Two equal housings, closed on each other at a flat seam, join a drone's arm to two motors and shelter their speed controllers from light rain; 480 housings are needed a year. From the rotor axis and the seam, with x pointing away from the arm: the arm's beam is 40 wide, ends at x −55 and has its outer face 63.8 from the seam, and M6 bolts cross it at −102 and −135; the motor's 160 mm base has a 50 mm spigot, 2 deep, four M6 on a 90 circle at 45°, and four 20 mm air holes on an 80 circle from 0°; its 32 × 12 lead plug passes at x 69. Each of two controllers, 90 long, 90 high across the seam and 46 deep with its terminals, cools against a side wall by M4 screws at x −45, −10 and 25, 33 from the seam, and the motor pulls with 690 N and turns with up to 45 N m.

The controllers set the width. Two of them, 46 mm deep and with their terminals facing each other, leave 46 mm for the leads inside a housing of 144 with 3 mm walls. Those walls are also their heat sinks, so the housing is aluminium, milled from solid 6061; a casting die would use up the tooling money.

The cavity is open at the seam, so one set-up hollows and profiles it, and a second faces and bores the motor side. Two short ones more, one from each side, drill the side walls for the M4 screws. The floor is 5 mm and lies flat on the beam. Toward the arm the plan tapers to a neck 50 wide with a 40.4 slot, which leaves cheeks of 4.8 mm beside the beam. The floor runs on as a tongue to 150 mm, past the second bolt.

A 42 × 16 slot lets the plug through. Two 20 mm holes, at 0° and 180°, meet the motor's own and let air through, 628 mm² in all. They let rain through as well, since the motor is open from above, so they open over the gap between the controllers: their edges, at y ±10, stay 13 mm clear of the terminals, at y ±23. The slot, from x 61, begins 26 mm beyond the controllers' ends. Two more holes, at 90° and 270°, would give 1257 mm² for the air, but would lie right over the terminals.

The upper motor's own holes at 90° and 270° end on the floor and hold water. A bead of silicone sealant under its base rings each of them, and each of the two open ones, or the water could creep to the spigot, 5 mm away, and drip on the terminals. Drops also run down a lead: the wiring's designer is asked to hang the slack of the lower motor's leads below their plug, where it now loops up to 44 mm above the seam, under the upper housing's openings. The upper controller's supply and signal leads fall 17 mm from the beam to its terminals, close beside the hole at 180°, so their entries into the terminals are sealed with silicone too.

The model, in FreeCAD:

```python
"""Pod half. The seam lies on z = 0, the motor's face on top, the beam toward -X."""

import math
import FreeCAD as App
import Part
from FreeCAD import Vector

MID_T = 4
DECK = 63.6
BEAM_W = 40
BEAM_H = 60
BEAM_Z = MID_T / 2 + DECK / 2
BOND = 0.1  # play of the motor's spigot in its bore
POD_R, POD_W, POD_WALL, POD_FLOOR, POD_CORNER = 84, 144, 3, 5, 9
POD_SEAT = BEAM_Z + BEAM_H / 2
POD_H = POD_SEAT + POD_FLOOR
POD_SHOULDER, POD_NECK, POD_CHEEK, POD_NECK_W, POD_TONGUE = 70, 100, 116, 50, 150  # inboard of the rotor axis
POD_TONGUE_R = 20
POD_PLAY = 0.4
POD_BOLTS = (135, 102)  # with these and the M4 screws in its side walls out, a pod half lifts off with its motor
PHASE_WAY_X, PHASE_WAY = 69, (42, 16)  # the phase plug passes it
ESC_X = -10
ESC_HOLES = (70, 66)
BASE_SPIGOT_D = 50
BASE_PCD = 90
BASE_VENT_D = 20
BASE_VENT_PCD = 80
CLEAR = {3: 3.4, 4: 4.5, 5: 5.5, 6: 6.6, 8: 9, 10: 11, 12: 12.5}
ESC_SCREWS = [(n * ESC_HOLES[0] / 2, ESC_HOLES[1] / 2) for n in (-1, 1, 0)]  # one row; the middle one earths the case


def rounded(corners):
    """The edges of an open path through corners (x, y, corner radius)."""
    points = [Vector(x, y, 0) for x, y, r in corners]
    edges, start = [], points[0]
    for i in range(1, len(points) - 1):
        r = corners[i][2]
        a, b = (points[i - 1] - points[i]).normalize(), (points[i + 1] - points[i]).normalize()
        half = a.getAngle(b) / 2
        leg, rise = r / math.tan(half), r / math.sin(half) - r
        end = points[i] + a * leg
        edges.append(Part.LineSegment(start, end).toShape())
        start = points[i] + b * leg
        if r:
            edges.append(Part.Arc(end, points[i] + (a + b).normalize() * rise, start).toShape())
    edges.append(Part.LineSegment(start, points[-1]).toShape())
    return edges


def pod_outline(inset, neck_end, neck_w, end_r=0):
    """Plan of a pod: round nose, flat sides, and a taper to the beam."""
    side, slope = POD_W / 2 - inset, math.atan2(POD_W / 2 - POD_NECK_W / 2, POD_NECK - POD_SHOULDER)
    shoulder = POD_SHOULDER - inset * math.tan(slope / 2)
    neck = shoulder + (side - neck_w / 2) / math.tan(slope)
    nose_r, corner_r = POD_R - inset, POD_CORNER + POD_WALL - inset

    # the corner between side and nose touches both
    x, y = math.sqrt((nose_r - corner_r) ** 2 - (side - corner_r) ** 2), side - corner_r
    angle = math.atan2(y, x)
    middle = (angle + math.pi / 2) / 2
    left = [
        Vector(x, side, 0),
        Vector(x + corner_r * math.cos(middle), y + corner_r * math.sin(middle), 0),
        Vector(nose_r * math.cos(angle), nose_r * math.sin(angle), 0),
    ]
    right = [Vector(p.x, -p.y, 0) for p in left]

    half = [(x, side, 0), (-shoulder, side, corner_r), (-neck, neck_w / 2, POD_CORNER), (-neck_end, neck_w / 2, end_r)]
    edges = rounded(half + [(x, -y, r) for x, y, r in half[::-1]])
    edges += [
        Part.Arc(*right).toShape(),
        Part.Arc(right[2], Vector(nose_r, 0, 0), left[2]).toShape(),
        Part.Arc(*left[::-1]).toShape(),
    ]
    return Part.Face(Part.Wire(edges))


def hole(d, x, y):
    """A drill of diameter d through the pod's floor."""
    return Part.makeCylinder(d / 2, POD_H, Vector(x, y, 0))


pod = pod_outline(0, POD_CHEEK, POD_NECK_W).extrude(Vector(0, 0, POD_SEAT))
floor = pod_outline(0, POD_TONGUE, POD_NECK_W, POD_TONGUE_R)
floor.translate(Vector(0, 0, POD_SEAT))
pod = pod.fuse(floor.extrude(Vector(0, 0, POD_FLOOR))).removeSplitter()
pod = pod.cut(pod_outline(POD_WALL, POD_TONGUE, BEAM_W + POD_PLAY).extrude(Vector(0, 0, POD_SEAT)))

cuts = [hole(BASE_SPIGOT_D + BOND, 0, 0)]
for angle in (45, 135, 225, 315):
    a = math.radians(angle)
    cuts.append(hole(CLEAR[6], BASE_PCD / 2 * math.cos(a), BASE_PCD / 2 * math.sin(a)))
for x in POD_BOLTS:
    cuts.append(hole(CLEAR[6], -x, 0))
for x in (-BASE_VENT_PCD / 2, BASE_VENT_PCD / 2):  # air for the speed controllers, through the motor; none over their terminals, as rain comes in too
    cuts.append(hole(BASE_VENT_D, x, 0))

r = PHASE_WAY[1] / 2
y = PHASE_WAY[0] / 2 - r
x1, x2 = PHASE_WAY_X - r, PHASE_WAY_X + r
phase_way = Part.Wire([
    Part.LineSegment(Vector(x2, -y, 0), Vector(x2, y, 0)).toShape(),
    Part.Arc(Vector(x2, y, 0), Vector(PHASE_WAY_X, y + r, 0), Vector(x1, y, 0)).toShape(),
    Part.LineSegment(Vector(x1, y, 0), Vector(x1, -y, 0)).toShape(),
    Part.Arc(Vector(x1, -y, 0), Vector(PHASE_WAY_X, -y - r, 0), Vector(x2, -y, 0)).toShape(),
])
cuts.append(Part.Face(phase_way).extrude(Vector(0, 0, POD_H)))

for x, h in ESC_SCREWS:
    cuts.append(Part.makeCylinder(CLEAR[4] / 2, 2 * POD_W, Vector(ESC_X + x, -POD_W, h), Vector(0, 1, 0)))

for tool in cuts:
    pod = pod.cut(tool)

result = pod.removeSplitter()
Part.show(result)
```
